- Fingertip end for the lever that opens and closes a diaphragm in a microscope's lamp path.
- The lever is a steel rod with an M3 thread right to its end. It swings through 96 degrees.
- A fingertip pushes it sideways with up to 5 N, often in the dark, and must find it by touch.
- It must not unscrew in use.
- Surroundings: warm air near a 100 W lamp, and now and then a wipe with ethanol.
- Needed: 800 a year, two in each microscope.

Warmth, ethanol and a small metal thread all suit aluminium, turned from bar and anodised. The knob is 8 mm across and 12 mm long: clearly thicker than the 3 mm rod, so a finger finds it, yet light on the end of a thin lever. Both ends taper to 6 mm over 2 mm, which removes sharp edges.

The M3 thread is 6 mm deep, twice its diameter. Its 2.5 mm core hole runs to 8 mm, so the tap has room to run out and the hole stays blind, with a closed outer face. Thread locker keeps the knob on the rod. A cross pin would hold too, but needs another drilling for a 5 N push.

CAD program (OpenSCAD, mm):

```openscad
/* Lever knob. */

$fn = 96;

eps = 0.01;

thread_d = 3;
thread_length = 6;
bore_d = 2.5;
bore_depth = 8;

// A profile of [diameter, z] revolved about z.
module turned(profile) {
    rotate_extrude()
        polygon([for (p = profile) [p[0] / 2, p[1]]]);
}

module bore(d, depth) {
    translate([0, 0, -eps])
        cylinder(d = d, h = depth + eps);
}

difference() {
    turned([[0, 0], [6, 0], [8, 2], [8, 10], [6, 12], [0, 12]]);
    bore(bore_d, bore_depth);
    // The thread at its major diameter.
    bore(thread_d, thread_length);
}
```
